The joint between a pump motor's frame and its terminal box has to keep out coolant splash (IP54). Positions are from the middle of the joint, x across and y up.
- Frame side: an 80 mm square pad with 6 mm corner radii. It is hollow inside, so the sealing rim is only about 4 mm wide.
- Box side: a flat floor with four blind core holes, 5.8 mm across, at (±35, ±35).
- Metal stops, 6.4 mm across, hold the faces 1.2 mm apart at (±25, ±33) and (±28, 0). Screws pass through them.
- Nine winding leads, 1.8 mm across, pass through two metal windows at (29, -17). The box's is 11 x 22 mm and lies at the joint. The frame's is about 10 x 21 mm and lies in the motor's barrel, at the bottom of the pad's hollow, 8 to 21 mm behind the joint. Vibration must not chafe them on the edges of either.
- An earth post, 9 mm across, passes at (-28, -17).
- Oil mist and emulsion; motor warmth up to about 80 °C.
- The cutting tool needs webs of at least 3 mm.
- 8,000 a year.

Oil and warmth call for nitrile rubber, and a flat shape is cut from sheet with a steel-rule die.

I take 1.5 mm sheet. The stops close the joint to 1.2 mm, so the rubber is squeezed by 20% however hard the screws are turned. The stops go through 6.5 mm holes, and the clamping stays metal to metal.

The outline follows the pad, 80 mm square, and covers the narrow rim fully. At the corners the box's core holes leave a squeezed band only about 1.7 mm wide outside them, but it is unbroken and the holes are blind. The earth post gets an 11 mm hole, with about 1 mm of room all round.

For the leads I make the opening smaller than the metal window: 8 x 19 mm with rounded corners. A rubber lip 1.5 mm wide then stands inside the edge of the box's window, and the leads bear on that. It does not guard the window in the barrel, whose edges begin 8 mm behind the rubber: a bare lead that leans can chafe there. So I ask the winding's designer for three insulating sleeves, three leads in each, 5 mm in bore, 6 mm outside and 40 mm long, laced to the winding and reaching through both windows. From the winding to the top of the box's floor is about 27 mm, so the sleeves have about 13 mm left for the lacing and to stand up into the box. Side by side they take 18 mm and pass the 8 x 19 mm opening. The narrowest web, between this opening and the nearest stop, is about 3.6 mm, which the cutting tool can hold.

CAD program (FreeCAD, mm):

```python
"""Box gasket. Its lip keeps the winding leads off the edge of the window in the box's floor."""

import FreeCAD as App
import Part
from FreeCAD import Vector

PAD_W = 80
BOX_CORNER = 7
RUBBER_FREE = 1.5
LAND_D = 6.4  # metal stops that stand through the gaskets
BOX_SCREWS = [(x, y) for x in (-25, 25) for y in (-33, 33)]
BOARD_SCREWS = [(-28, 0), (28, 0)]
LEADS = (29, -17)
LEAD_LIP = (8, 19, 2.5)  # passes three 6 mm lead sleeves side by side
EARTH = (-28, -17)
EARTH_HOLE = 11
LAND_HOLE = LAND_D + 0.1


def rounded_plate(width, height, radius, center=(0, 0)):
    x, y = center
    box = Part.makeBox(width, height, RUBBER_FREE, Vector(x - width / 2, y - height / 2, 0))
    corners = [e for e in box.Edges if e.BoundBox.ZLength > RUBBER_FREE / 2]
    return box.makeFillet(radius, corners)


pad = rounded_plate(PAD_W, PAD_W, BOX_CORNER - 1)
cuts = [rounded_plate(*LEAD_LIP, center=LEADS)]
cuts.append(Part.makeCylinder(EARTH_HOLE / 2, RUBBER_FREE, Vector(*EARTH, 0)))
for x, y in BOX_SCREWS + BOARD_SCREWS:
    cuts.append(Part.makeCylinder(LAND_HOLE / 2, RUBBER_FREE, Vector(x, y, 0)))

result = pad.cut(cuts)
Part.show(result)
```
